Front shell of an EEG headbox, 244 x 200 mm, corner radius 24. Datum: face centre.
- Rear shell meets it 26 mm behind the face; M3 screws from behind at (±104, ±86).
- Socket board 12 mm behind the face; M3 at (±104, ±70), (-60, -4), (40, -4). Plugs are pushed in by hand.
- Flush 6 mm sockets: rows at y = 70, 53, 36, 19, 2, pitch 18 about x = -11, with 2, 5, 5, 5, 2 (the pairs at ±18); also (-65, 36), (43, 36), (79, 46), (95, 46), (72, 29), (102, 29), (87, 17), and x = 72, 87, 102 at y = 1.
- Four rows of twelve: pitch 11 about x = -11, y = -19, -29.5, -40, -50.5.
- Keys: 16 mm at (74, -24), (100, -24), (87, -45); 10 mm at (-63, -69), (-45, -69).
- 3 mm lamps: (42, 70), (64, 70), and x = 10, 26, 42 at y = -69.
- Printed film, 226 x 182 x 0.3, on the face.
- 100 yearly, no moulds.

This face has 87 openings, and drilling them one by one would invite errors. Printed in resin, they all come with the shell, and paint finishes it.

Each opening is 0.6 mm larger than its part, so the sockets, which are fixed to the board, don't bind on the shell. In the rows of twelve that leaves 4.4 mm between holes and 3.9 mm between rows, enough for the wall, which is 2.5 mm thick less the film's 0.3 mm recess, so 2.2 mm.

The film lies in a recess 0.3 mm deep and 0.6 mm larger than itself. Its edge is flush, so a cloth doesn't lift it.

Ten 8 mm bosses are bored 4.1 mm for glued-in M3 bushes, because threads cut in resin would crumble. Six end 12 mm behind the face and hold the board. The two in its middle keep it from bowing when plugs are pushed in. The other four run down to the joint for the closing screws.

CAD program (FreeCAD, mm):

```python
"""Headbox front."""

import FreeCAD as App
import Part
from FreeCAD import Vector

BOSS_D = 8
FILM_T = 0.3
KEY_D = 10
HEADBOX, HEADBOX_R, HEADBOX_DEPTH, HEADBOX_SPLIT, HEADBOX_WALL, HEADBOX_EDGE_R = (244, 200), 24, 42, 26, 2.5, 7
OVERLAY, OVERLAY_R, SCALP_AT, SCALP_PITCH = (226, 182), 16, (-11, 36), (18, 17)
SCALP = [(SCALP_AT[0] + u * SCALP_PITCH[0], SCALP_AT[1] + v * SCALP_PITCH[1]) for v, row in ((2, (-1, 1)), (1, range(-2, 3)), (0, range(-2, 3)), (-1, range(-2, 3)), (-2, (-1, 1))) for u in row]  # 10-20 system
EARS = [(SCALP_AT[0] + u * SCALP_PITCH[0], SCALP_AT[1]) for u in (-3, 3)]
AUX_X = 87
AUX = [(AUX_X + u, v) for u, v in ((-8, 46), (8, 46), (-15, 29), (15, 29), (0, 17), (-15, 1), (0, 1), (15, 1))]
SOCKETS, EEG_SOCKET_D = SCALP + EARS + AUX, 6  # DIN 42802
STRIP_ROWS, STRIP_WAYS, STRIP_PITCH = [(SCALP_AT[0], -19 - 10.5 * k) for k in range(4)], 12, 11
STRIP_SOCKETS = [(u + (k - (STRIP_WAYS - 1) / 2) * STRIP_PITCH, v) for u, v in STRIP_ROWS for k in range(STRIP_WAYS)]
ROUND_KEYS = [(AUX_X - 13, -24), (AUX_X + 13, -24), (AUX_X, -45)]
ROUND_KEY_D = 16
LAMPS, HEAD_KEYS = [(42, 70), (64, 70), (10, -69), (26, -69), (42, -69)], [(-63, -69), (-45, -69)]
HEADBOX_SCREWS = (104, 86)
INSERT_HOLE = (4.1, 7)
SOCKET_BOARD_DROP = 12
SOCKET_BOARD_SCREWS = [(x, y) for x in (-104, 104) for y in (-70, 70)] + [(-60, -4), (40, -4)]


def corners(x, y):
    return [(i * x, j * y) for i in (-1, 1) for j in (-1, 1)]


def cylinders(d, points, z, length):
    return [Part.makeCylinder(d / 2, length, Vector(x, y, z)) for x, y in points]


def slab(size, r, z0, z1):
    box = Part.makeBox(size[0], size[1], z1 - z0, Vector(-size[0] / 2, -size[1] / 2, z0))
    upright = [e for e in box.Edges if abs(e.Vertexes[0].Z - e.Vertexes[1].Z) > 0.01]
    return box.makeFillet(r, upright)


def top_edges(shape, z):
    return [e for e in shape.Edges if abs(e.CenterOfMass.z - z) < 0.001]


def headbox_body(inset, z0):
    body = slab([s - 2 * inset for s in HEADBOX], HEADBOX_R - inset, z0, -inset)
    return body.makeFillet(HEADBOX_EDGE_R - inset, top_edges(body, -inset))


def face_holes(play):
    holes = []
    for d, points in ((EEG_SOCKET_D, SOCKETS + STRIP_SOCKETS), (ROUND_KEY_D, ROUND_KEYS), (KEY_D, HEAD_KEYS), (3, LAMPS)):
        holes += cylinders(d + play, points, -HEADBOX_WALL, HEADBOX_WALL)
    return holes


front = headbox_body(0, -HEADBOX_SPLIT)
front = front.cut(headbox_body(HEADBOX_WALL, HEADBOX_WALL - HEADBOX_DEPTH))
front = front.cut(slab([s + 0.6 for s in OVERLAY], OVERLAY_R + 0.3, -FILM_T, 0))
for points, z in ((corners(*HEADBOX_SCREWS), -HEADBOX_SPLIT), (SOCKET_BOARD_SCREWS, -SOCKET_BOARD_DROP)):
    front = front.fuse(cylinders(BOSS_D, points, z, -z - 1)).removeSplitter()
    front = front.cut(cylinders(INSERT_HOLE[0], points, z, INSERT_HOLE[1]))
front = front.cut(face_holes(0.6))

result = front.removeSplitter()
Part.show(result)
```
